- First gear of a robot's wheel drive, on the gear motor's output shaft.
- Shaft: 8 mm, with a flat 3 mm from its axis; it stands 20 mm out of the motor's mounting face, the datum.
- Mates with an acetal gear: 30 teeth, module 1.25, 20°, between 7 and 15 mm from the datum, on an axis 31.25 mm away.
- Torque: 0.9 N m rated, 1.7 N m peak, both directions, up to 200 rpm.
- Closed gear room, 35 mm across at this shaft.
- Two per robot: 6,000 a year.

The centre distance and the mating gear settle the teeth: 2 × 31.25 / 1.25 - 30 = 20. What remains open is material, width and hold on the shaft.

At peak torque the flat is pressed with about 3 × 1,700 / (10 × 7) = 73 MPa. Acetal would yield there, so the gear is steel. At 6,000 a year a compaction tool pays, and pressing leaves teeth and D-shaped bore finished in one stroke. The shape is therefore a plain prism with no hub.

It is 10 mm wide, 1 mm more than its mate at each side, so small errors in axial position cost no tooth contact. The bore has 0.06 mm of clearance on the diameter for an adhesive, which also keeps the gear from creeping along the shaft.

CAD program (build123d, mm):

```python
"""Pinion. The motor's mounting face lies at z = 214, and its shaft points to +z."""

import math
from build123d import *

DRAFT = 1
SIDES = (1, -1)  # left, right
MODULE = 1.25
PINION_TEETH = 20
GEAR_X = (221, 229)
CUT = Mode.SUBTRACT


def polar(r, angle, centre=(0, 0)):
    return centre[0] + r * math.cos(math.radians(angle)), centre[1] + r * math.sin(math.radians(angle))


def polygon(points, r=0):
    """All corners are rounded by r; a point's third number rounds that corner alone."""
    with BuildSketch() as shape:
        Polygon(*[p[:2] for p in points], align=None)
        if r:
            fillet(shape.vertices(), r)
        for x, y, radius in [p for p in points if len(p) > 2]:
            fillet(shape.vertices().sort_by_distance((x, y, 0))[0], radius)
    return shape.sketch


def span(x0, x1, y0, y1, r=0):
    (x0, x1), (y0, y1) = sorted((x0, x1)), sorted((y0, y1))
    return polygon([(x0, y0), (x1, y0), (x1, y1), (x0, y1)], r)


def disc(d, *spots):
    with BuildSketch() as shape:
        with Locations(*(spots or [(0, 0)])):
            Circle(d / 2)
    return shape.sketch


def flatted(d, flat):
    """A round with one flat, on +x, that far from its axis."""
    return disc(d) & span(-d, flat, -d, d)


def tapered(sketch, z0, z1, draft=DRAFT, on=Plane.XY):
    """The sketch at z0, extruded to z1 and narrowing on the way."""
    solid = extrude(sketch, abs(z1 - z0), dir=(0, 0, 1), taper=draft, mode=Mode.PRIVATE)
    return on * Pos(0, 0, z0) * (solid if z1 > z0 else solid.mirror(Plane.XY))


def pad(sketch, z0, z1, draft=DRAFT, mode=Mode.ADD, on=Plane.XY):
    add(tapered(sketch, z0, z1, draft, on), mode=mode)


def pocket(sketch, z0, z1, draft=DRAFT, on=Plane.XY):
    pad(sketch, z0, z1, draft, CUT, on)


def teeth(count, backlash=0.15):
    """An involute spur gear's outline, 20 degrees, with a tooth on +x."""
    pitch = MODULE * count / 2
    base, root, tip = pitch * math.cos(math.radians(20)), pitch - 1.25 * MODULE, pitch + MODULE
    involute = lambda r: math.degrees(math.sqrt(max((r / base) ** 2 - 1, 0)) - math.acos(min(base / r, 1)))
    half = lambda r: 90 / count - math.degrees(backlash / 2 / pitch) + involute(pitch) - involute(r)
    start = max(base, root + 0.3)
    with BuildSketch() as outline:
        with BuildLine():
            for k in range(count):
                a, step = 360 * k / count, 360 / count
                for s in SIDES:
                    Line(polar(root, a + s * (half(start) + 0.4)), polar(start, a + s * half(start)))
                    ThreePointArc(*[polar(r, a + s * half(r)) for r in (start, pitch, tip)])
                Line(polar(tip, a - half(tip)), polar(tip, a + half(tip)))
                Line(polar(root, a + half(start) + 0.4), polar(root, a + step - half(start) - 0.4))
        make_face()
    return outline.sketch


PINION_BORE = (8.06, 3.03)

with BuildPart() as pinion:
    pad(teeth(PINION_TEETH), GEAR_X[0] - 1, GEAR_X[1] + 1, 0)
    pocket(flatted(*PINION_BORE), 200, 240, 0)  # the gear motor's 8 mm shaft

result = pinion.part
```
